- Houses the moving cable loop beside a robot's lifting column.
- Datum: the column's flat side wall. Distances run out from it, depths rearward from the arm's axis, heights up from the floor.
- The wall is flat from depth −94 to 264 and from height 33 to 1,211, in 2 mm stainless.
- A 35 mm conduit comes down 30 mm out, at depth 0. Its upper end moves between heights 1,281 and 2,211.
- From there 1,710 mm of conduit lead to a fixed clip, which holds it 32 mm off its seat with an M8 screw. Bend radius: at least 100.
- Panel connectors to hold, reached from behind: one M20 socket, two M12 air unions.
- Room: 65 mm out from the wall; nothing above height 1,240.
- Hands touch it; dry hall.
- 400 pieces yearly.

A loop that rolls needs a flat, smooth chamber rather than a chain. The column's wall already gives one side, so a channel of 2 mm stainless, bent twice and welded on, gives the other three.

It is 60 mm deep, which leaves the 35 mm conduit over 10 mm on each side. Its width is 350 mm. The clip sits on the rear wall and holds the fixed leg at depth 226, so the U has a radius of about 113 mm, and the moving leg has room to bulge forward.

The clip's hole is 230 mm below the top. With the arm down, the loop hangs to about height 310. The duct runs from 1,184 down to 304 and still covers it.

The socket's 20.4 mm hole and the two 12.4 mm holes for air are near the top of the rear wall. Top and bottom are open for the conduit. Their edges are broken by 0.3 mm, because hands and conduit touch them.

The model, in CadQuery:

```python
"""Duct. z = 0 is its web's outer face, and the column's wall is at z = 60; x runs rearward from depth 85, and y up from height 744."""

import cadquery as cq

DUCT_W, DUCT_WALL = 60, 2
DUCT_D, DUCT_LEN = 350, 880
DUCT_BREAK = 0.3  # the edges of its open ends, which hands and the conduit meet, are broken by hand
DUCT_SOCKET_Z, DUCT_AIR_Z, DUCT_CLIP_Z = 58, 22, 230  # below its top
CLEAR = {2.5: 2.9, 3: 3.4, 4: 4.5, 5: 5.5, 6: 6.6, 8: 9, 10: 11}


def folded_channel(width, depth, wall, corner, length):
    """Its web lies on z = 0, and it runs along y."""
    half = [(width / 2, 0), (width / 2, depth), (width / 2 - wall, depth), (width / 2 - wall, wall)]
    return (
        cq.Workplane("XZ", origin=(0, length / 2, 0))
        .polyline(half + [(-x, z) for x, z in reversed(half)])
        .close()
        .extrude(length)
        .edges("|Y and >>Z[1]")
        .fillet(corner - wall)
        .edges("|Y and <Z")
        .fillet(corner)
    )


def duct_place(down, across=0.0):
    """On the duct's back, below its top."""
    return (DUCT_LEN / 2 - down, across)


def air_places():
    return [duct_place(DUCT_AIR_Z, DUCT_WALL / 2 + across) for across in (-11, 11)]


duct = folded_channel(DUCT_D, DUCT_W, DUCT_WALL, 2 * DUCT_WALL, DUCT_LEN)
duct = duct.faces("|Y").edges().chamfer(DUCT_BREAK)
for spots, d in (([duct_place(DUCT_SOCKET_Z)], 20.4), (air_places(), 12.4), ([duct_place(DUCT_CLIP_Z)], CLEAR[8])):
    duct = duct.cut(
        cq.Workplane("YZ", origin=(DUCT_D / 2, 0, DUCT_W / 2))
        .pushPoints(spots)
        .circle(d / 2)
        .extrude(-DUCT_WALL)
    )

result = duct
```
